An idler gear in a robot's wrist runs on a ball bearing, 25 × 52 × 15, over a cast wall with a 44 mm seat, 5 mm deep, and an M12 thread in the middle of its floor. Measured up from that floor, the bearing's inner ring begins at 25 mm and the gear's middle lies at 34 mm; the turning hub begins at 19 mm, and a retaining ring inside it leaves 42 mm free. Design the fixed support for the inner ring, which an M12 screw with a 35 mm washer holds from the top; the teeth push sideways with 2.3 kN at peak, all runs in oil, and 200 are needed a year.

This is a stepped round post, turned from 42CrMo4 and drilled through at 13.5 mm for the screw.

The foot measures 43.95 mm and drops into the 44 mm seat, which places the gear's axis. It ends 15 mm above the floor, 4 mm short of the turning hub. Above it the post narrows to 32 mm. That clears the retaining ring by 5 mm all round and still gives the inner ring a shoulder at 25 mm.

The journal is 25.012 mm, a light press for the ring. It is 14.5 mm long under a 15 mm ring, so the washer bears on the ring and the screw clamps ring, post and wall together.

The highest bending stress is at the root of the journal: 2,300 N × 9 mm on a 25/13.5 mm section gives 15 MPa. The sizes come from fit and clamping, and strength is ample.

CAD program (FreeCAD, mm):

```python
"""Idler pin."""

import FreeCAD as App
import Part
from FreeCAD import Vector

SLIP = 0.05
CLEAR = {3: 3.4, 4: 4.5, 5: 5.5, 6: 6.6, 8: 9, 10: 11, 12: 13.5, 16: 17.5, 20: 22, 24: 25}


def journal(bore):
    """The shaft for an inner ring, m5 or k5."""
    return bore + (0.03 if bore > 60 else 0.012)


IDLER_BEARING_BORE, IDLER_BEARING_WIDTH = 25, 15  # 6205
GEAR_FLOOR = 120
GEAR_Y = 141
IDLER_SEAT, IDLER_FOOT, IDLER_ROOT, IDLER_LIP = 5, (44, 15), 32, (46, 14)  # foot and lip: diameter, z

IDLER_BEARING_Z = IDLER_LIP[1] - IDLER_BEARING_WIDTH
IDLER_LONG = GEAR_Y + IDLER_BEARING_Z - GEAR_FLOOR + IDLER_SEAT

foot_d, foot_end = IDLER_FOOT[0] - SLIP, IDLER_FOOT[1]
journal_d, pin_end = journal(IDLER_BEARING_BORE), IDLER_LONG + IDLER_BEARING_WIDTH - 0.5
lead = 0.5

foot = Part.makeCylinder(foot_d / 2, foot_end)
root = Part.makeCylinder(IDLER_ROOT / 2, IDLER_LONG - foot_end, Vector(0, 0, foot_end))
seat = Part.makeCylinder(journal_d / 2, pin_end - IDLER_LONG, Vector(0, 0, IDLER_LONG))
pin = foot.multiFuse([root, seat]).removeSplitter()

# a chamfer on each outside corner (diameter, z)
corners = [(foot_d, 0), (foot_d, foot_end), (IDLER_ROOT, IDLER_LONG), (journal_d, pin_end)]
edges = [
    e for e in pin.Edges
    if isinstance(e.Curve, Part.Circle)
    and any(abs(e.Curve.Radius - d / 2) < 1e-3 and abs(e.Curve.Center.z - z) < 1e-3 for d, z in corners)
]
pin = pin.makeChamfer(lead, edges)

result = pin.cut(Part.makeCylinder(CLEAR[12] / 2, pin_end + 2, Vector(0, 0, -1)))
Part.show(result)
```
